A vacuum gripper, 970 x 2,310 mm, needs a dust cover over its front part; a separate cover starts 230 mm behind its centre. Datum: the gripper's centre and the top of its rim; x right, y back, in mm. M5 threads lie 11 mm inside the rim's edge, at y = -1110, -740, -370 and 0 on both sides and at x = ±120 and ±360 in front. Members below rise to 40 mm out to x = ±381 and slope to the rim at ±450; a bracket above comes down to 53 mm. Through the cover pass 48 mm rod collars at (±285, -440), upright 50 mm hose elbows at (±412, 0) and a lead bush for a 32 mm hole at (128, 40). An air cylinder 120 mm wide fills the front edge's middle back to y = -1056. Every kilogram is lifted each cycle. Twelve a year.

Only 13 mm lies between the members and the bracket, so the top sits low: its underside is 48 mm above the rim and its upper face 50 mm.

I fold it from 2 mm 5052-H32 aluminium, a third of steel's weight and soft enough for 3 mm bends. Sides slope at 30 degrees to a flat rim 27 mm wide, which carries twelve 5.5 mm holes. The slopes stiffen the wide sheet without separate ribs. All faces come from one laser-cut blank, so there is no tool to buy. The slopes and rims end 5 to 9 mm apart at each front corner, and dust would fall in through the open slot. So before the cover is fitted, a 30 mm wide strip of adhesive aluminium tape closes each slot from the top down to the rim's edge, with at least 10 mm of its width stuck to the sheet on each side.

Holes of 54 mm clear the rod collars by 3 mm all round. The elbows come up through the slopes, where an upright round needs more room, so those holes are 68 mm. The lead hole is 32 mm. A 140 mm notch leaves 10 mm at each side of the cylinder and 22 mm behind it. Dust would fall in there too, and through the gaps of up to 9 mm round the elbows. Once the cover and the elbows are fitted, 50 mm wide strips of the same tape close these gaps. They are cut whenever the cover comes off, and new ones go on after it is back. The model leaves the tape off. The rear edge stops 0.5 mm short of the seam, so the two covers never rub.

The part in FreeCAD (millimetres):

```python
"""Front hood. x and y count from the gripper's centre, z from the underside of the hood's top, 48 mm above the rim.
The aluminium tape that closes the front corners and the gaps round the air cylinder and the elbows is left off."""

import FreeCAD as App
import Part
from FreeCAD import Vector
from math import cos, radians, sin, tan

BOTH = (1, -1)
CLEAR = {4: 4.5, 5: 5.5, 6: 6.6, 8: 9, 10: 11, 12: 13.5, 16: 17.5, 20: 22}  # clearance holes


def grid(us, vs):
    return [(u, v) for u in us for v in vs]


def corners(u, v):
    return grid((u, -u), (v, -v))


def around(point, pattern):
    return [(point[0] + u, point[1] + v) for u, v in pattern]


def row(first, pitch, count):
    return [first + k * pitch for k in range(count)]


COVER_GAP = 1
LEAD_HOLE = (128, -5)
LEAD_HOLE_D = 32
HEAD_Y, HANGER_X, HANGER_Y = -45, 285, 440  # LEAD_HOLE counts from a point 45 mm behind the gripper's centre
HEAD_W = 970
HEAD_L = 2310
SOCKET_X = 412
HOOD_T, HOOD_R, HOOD_H, HOOD_ANGLE, HOOD_RIM, HOOD_NOTCH = 2, 3, 48, 30, 27, 140
HOOD_RUN = HOOD_H / tan(radians(HOOD_ANGLE))
HOOD_PORT_D, HOOD_HANGER_D, HOOD_SEAM = 68, 54, 230  # the seam between the front and the rear cover
HOOD_SCREW_YS, HOOD_SCREW_XS, HOOD_SCREW_IN = row(-1110, 370, 7), (-360, -120, 120, 360), 11


def holes(points, d, depth, plane=App.Placement()):
    """Holes that start on the plane and go along its normal."""
    return [Part.makeCylinder(d / 2, depth, Vector(u, v, 0)).transformed(plane.toMatrix()) for u, v in points]


def outline(points):
    return Part.Face(Part.makePolygon(points + points[:1]))


def panel(plane, points, t):
    face = outline([Vector(u, v, 0) for u, v in points])
    return face.extrude(Vector(0, 0, t)).transformed(plane.toMatrix())


def fold(plane, y, x0, x1, angle, t, r):
    """A sheet-metal bend at y, from x0 to x1; a positive angle folds up. Gives the bend and the plane of the flange beyond it."""
    edge = plane * App.Placement(Vector(0, y, 0), App.Rotation())
    hinge = Vector(0, 0, t + r if angle > 0 else -r)
    section = outline([Vector(x0, 0, 0), Vector(x1, 0, 0), Vector(x1, 0, t), Vector(x0, 0, t)])
    bend = section.revolve(hinge, Vector(1 if angle > 0 else -1, 0, 0), abs(angle))
    turned = App.Placement(Vector(0, 0, 0), App.Rotation(Vector(1, 0, 0), angle), hinge)
    return bend.transformed(edge.toMatrix()), edge * turned


t, a = HOOD_T, radians(HOOD_ANGLE)
inner, outer = HOOD_R * tan(a / 2), (HOOD_R + t) * tan(a / 2)
half = {0: HEAD_L / 2 - HOOD_RIM - HOOD_RUN - inner, 90: HEAD_W / 2 - HOOD_RIM - HOOD_RUN - inner}
slope, rim = HOOD_H / sin(a) - inner - outer, HOOD_RIM - outer

sheet = Part.makeBox(2 * half[90], 2 * half[0], t, Vector(-half[90], -half[0], 0))
cuts = holes(corners(HANGER_X, HANGER_Y), HOOD_HANGER_D, t)
cuts += holes(around((0, -HEAD_Y), [LEAD_HOLE]), LEAD_HOLE_D, t)
sheet = sheet.cut(Part.makeBox(HOOD_NOTCH, 20, t, Vector(-HOOD_NOTCH / 2, -half[0] - 10, 0)))

flanges = []
for turn in (0, 90, 180, 270):
    side = App.Placement(Vector(0, 0, 0), App.Rotation(Vector(0, 0, 1), turn))
    top = half[90 - turn % 180] - 2 * t
    foot = top + HOOD_RUN
    for s in BOTH if turn == 180 else (0,):  # the front side is notched for the air cylinder
        ends = lambda w: (s * HOOD_NOTCH / 2, s * w) if s else (-w, w)
        bend, face = fold(side, half[turn % 180], *ends(top), -HOOD_ANGLE, t, HOOD_R)
        flanges += [bend, panel(face, [(ends(top)[0], 0), (ends(top)[1], 0), (ends(foot)[1], slope), (ends(foot)[0], slope)], t)]
        if turn % 180:
            cuts += holes([(0, (SOCKET_X - half[90] - inner) / cos(a) - inner)], HOOD_PORT_D, t, face)
        bend, face = fold(face, slope, *ends(foot), HOOD_ANGLE, t, HOOD_R)
        flanges += [bend, panel(face, [(ends(foot)[0], 0), (ends(foot)[1], 0), (ends(foot + rim)[1], rim), (ends(foot + rim)[0], rim)], t)]
        cuts += holes([(u, rim - HOOD_SCREW_IN) for u in (HOOD_SCREW_YS if turn % 180 else HOOD_SCREW_XS) if u * s >= 0], CLEAR[5], t, face)

part = sheet.multiFuse(flanges).removeSplitter().cut(cuts)
rear = Part.makeBox(2 * HEAD_W, HEAD_L, 2 * HOOD_H, Vector(-HEAD_W, HOOD_SEAM - COVER_GAP / 2, -1.5 * HOOD_H))

result = part.cut(rear).removeSplitter()
Part.show(result)
```
